Rotor shaft of a 400 W servo motor. Stations run from the mounting face, positive to the rear.
- Output: 14 h6, tip at −30 mm; key 5 × 5 × 22.5 mm, sunk 3 mm; M5 in the end
- Front bearing: bore 15, at 3 to 14 mm, with a 1 mm retaining ring before it
- Rotor core: bore 17.09, at 23 to 62 mm, keyed by a tab 2.94 mm wide that reaches in to 7.65 mm radius; a 1.5 mm ring of 17 mm bore pressed on at each end
- Brake hub: bore 15, pressed on at 72.5 to 79.1 mm
- Brake magnet: bore 16.5, stands still round the shaft at 82.5 to 100.7 mm
- Rear bearing: bore 12, at 101.5 to 109.5 mm
- Encoder hub: bore 8, slides on up to 121 mm; M3 set screw at 117 mm, in line with the key
- Core and everything behind it go on from the rear
- 3.8 N m, 3000 rpm; 245 N across at −15 mm, 98 N along
- 30,000 a year

Everything from the core backward goes on from the rear, so the diameters fall from a 19.5 mm collar: 17.05, 16.4, 15.03, 14.2, 12 and 8 mm. Each piece passes the smaller steps freely and touches only its own diameter; the front ring is pressed along the whole 17.05 mm seat. The collar also stops the front bearing.

The worst bending is at the 14.6 mm grinding relief, under the rear edge of the front bearing. The rear bearing's 59 N acts 92.6 mm away and makes 5.5 N m, or 18 MPa. C45 bears that easily, so bearings and fits set the sizes, not strength.

The shaft is turned from bar, milled, then ground between centres, which keeps all seats on one axis. The core's keyway has its floor 7.55 mm from the axis. The brake hub's seat has a radius of 7.515 mm, so the keyway passes above it and leaves that press fit whole. A flat 4.6 mm long lets the encoder hub shift before its screw locks.

The part in CadQuery (millimetres):

```python
"""Shaft."""

from math import radians, tan
import cadquery as cq

TAP_DRILL = {2: 1.6, 2.5: 2.05, 3: 2.5, 5: 4.2}
PITCH = {2: 0.4, 2.5: 0.45, 3: 0.5, 5: 0.8}
FRONT_BEARING = (15, 35, 11, 21.4)              # 6202: bore, outside, width, inner ring
REAR_BEARING = (12, 28, 8, 17.1)                # 6001
FRONT_BEARING_AT, REAR_BEARING_AT = 3, 101.5
COLLAR_AT = FRONT_BEARING_AT + FRONT_BEARING[2]
SHAFT_GROOVE_D = 14.3
SHAFT_GROOVE_W = 1.1
STACK_AT, LAMINATION_T, LAMINATIONS = 23, 0.5, 78
STACK_L = LAMINATIONS * LAMINATION_T
STACK_END = STACK_AT + STACK_L
RING_BORE = 17
CORE_KEYWAY_W = 3
CORE_KEYWAY_FLOOR = 7.55
BALANCE_T = 1.5
CORE_SEAT_AT = STACK_AT - BALANCE_T
TIP_AT, OUTPUT_D, TIP_CHAMFER, STEP_AT = -30, 13.995, 0.8, 0.3
KEY_W = 5
KEYWAY_L = 25
KEYWAY_DEPTH = 3
KEYWAY_W = KEY_W - 0.02                         # P9, so that the key stays in
TIP_THREAD, TIP_CENTRE, STUB_CENTRE = 10, 5.6, 2.5      # 60 degree centres
BEARING_GRIP, RING_GRIP, HUB_GRIP = 0.008, 0.05, 0.03   # k5 under the bearings; the thin brake hub bears less than the balance rings
COLLAR_D, WAIST_D, NECK_D, STUB_D = 19.5, 16.4, 14.2, 8
RELIEF_W, RELIEF_DEPTH = 1.1, 0.2
STUB_AT, SHAFT_END_AT = 110.3, 121
FLAT_AT, FLAT_L, FLAT_R = 117, 4.6, 3.5         # for the disc hub's screw, in line with the keyways
BRAKE_HUB_AT = 72.5
BRAKE_HUB_L = 6.6
BRAKE_HUB_BORE = 15


def half_section(points):
    """The (radius, z) outline of a round piece."""
    return cq.Workplane("XZ").polyline(points).close()


def drilled(size, thread):
    """Depth of the full diameter under a blind thread."""
    return thread + 3 * PITCH[size]


def tapped_hole(size, thread):
    """A blind tapped hole that goes down from z = 0, with the drill's run-out and point."""
    core, depth = TAP_DRILL[size] / 2, drilled(size, thread)
    return half_section([(0, 0), (size / 2, 0), (size / 2, -thread), (core, -thread), (core, -depth),
                         (0, -depth - core * tan(radians(20)))]).revolve(360, (0, 0, 0), (0, 1, 0))


FRONT_SEAT_D, REAR_SEAT_D = FRONT_BEARING[0] + BEARING_GRIP, REAR_BEARING[0] + BEARING_GRIP
CORE_SEAT_D, HUB_SEAT_D, STUB_SEAT_D = RING_BORE + RING_GRIP, BRAKE_HUB_BORE + HUB_GRIP, STUB_D - 0.02
WAIST_AT, NECK_AT = STACK_END + BALANCE_T + 0.8, BRAKE_HUB_AT + BRAKE_HUB_L + 0.5
CORE_KEYWAY_AT = CORE_SEAT_AT + 0.2
SHAFT_FRONT = [(FRONT_SEAT_D, COLLAR_AT, STEP_AT, 0.25), (OUTPUT_D, STEP_AT, TIP_AT, TIP_CHAMFER)]
SHAFT_REAR = [(CORE_SEAT_D, CORE_SEAT_AT, WAIST_AT, 0.2), (WAIST_D, WAIST_AT, BRAKE_HUB_AT, 0.2), (HUB_SEAT_D, BRAKE_HUB_AT, NECK_AT, 0.25),
              (NECK_D, NECK_AT, REAR_BEARING_AT, 0.2), (REAR_SEAT_D, REAR_BEARING_AT, STUB_AT, 0.5), (STUB_SEAT_D, STUB_AT, SHAFT_END_AT, 0.5)]
SHAFT_GROOVES = [(SHAFT_GROOVE_D, FRONT_BEARING_AT - SHAFT_GROOVE_W, SHAFT_GROOVE_W), (FRONT_BEARING[0] - 2 * RELIEF_DEPTH, COLLAR_AT - RELIEF_W, RELIEF_W),
                 (REAR_BEARING[0] - 2 * RELIEF_DEPTH, REAR_BEARING_AT, RELIEF_W)]


def shaft_steps(steps):
    """(radius, z) along a run of steps, each with its chamfer."""
    return [p for d, a, b, c in steps for p in ((d / 2, a), (d / 2, b - c * (1 if b > a else -1)), (d / 2 - c, b))]


shaft = half_section([(0, TIP_AT), *shaft_steps(SHAFT_FRONT)[::-1], (COLLAR_D / 2, COLLAR_AT), (COLLAR_D / 2, CORE_SEAT_AT),
                      *shaft_steps(SHAFT_REAR), (0, SHAFT_END_AT)]).revolve(360, (0, 0, 0), (0, 1, 0))
for d, z, width in SHAFT_GROOVES:
    shaft = shaft.cut(cq.Workplane("XY", origin=(0, 0, z)).circle((d + 1) / 2).circle(d / 2).extrude(width))

shaft = shaft.cut(tapped_hole(5, TIP_THREAD).rotate((0, 0, 0), (1, 0, 0), 180).translate((0, 0, TIP_AT)))
shaft = shaft.faces("<Z").workplane(origin=(0, 0, TIP_AT)).cskHole(5, TIP_CENTRE, 60, depth=2)
stub_centre = half_section([(0, SHAFT_END_AT), (STUB_CENTRE / 2, SHAFT_END_AT),
                            (0, SHAFT_END_AT - STUB_CENTRE / 2 / tan(radians(30)))]).revolve(360, (0, 0, 0), (0, 1, 0))
shaft = shaft.cut(stub_centre)

core_keyway = (
    cq.Workplane("YZ", origin=(CORE_KEYWAY_FLOOR, 0, (CORE_KEYWAY_AT + NECK_AT) / 2))
    .slot2D(NECK_AT - CORE_KEYWAY_AT, CORE_KEYWAY_W, 90)
    .extrude(COLLAR_D)
)
flat = cq.Workplane("YZ", origin=(FLAT_R, 0, FLAT_AT)).rect(STUB_D, FLAT_L).extrude(STUB_D)
output_keyway = (
    cq.Workplane("YZ", origin=(OUTPUT_D / 2 - KEYWAY_DEPTH, 0, TIP_AT))
    .slot2D(2 * KEYWAY_L, KEYWAY_W, 90)
    .extrude(KEY_W)
)

result = shaft.cut(core_keyway).cut(flat).cut(output_keyway)
```
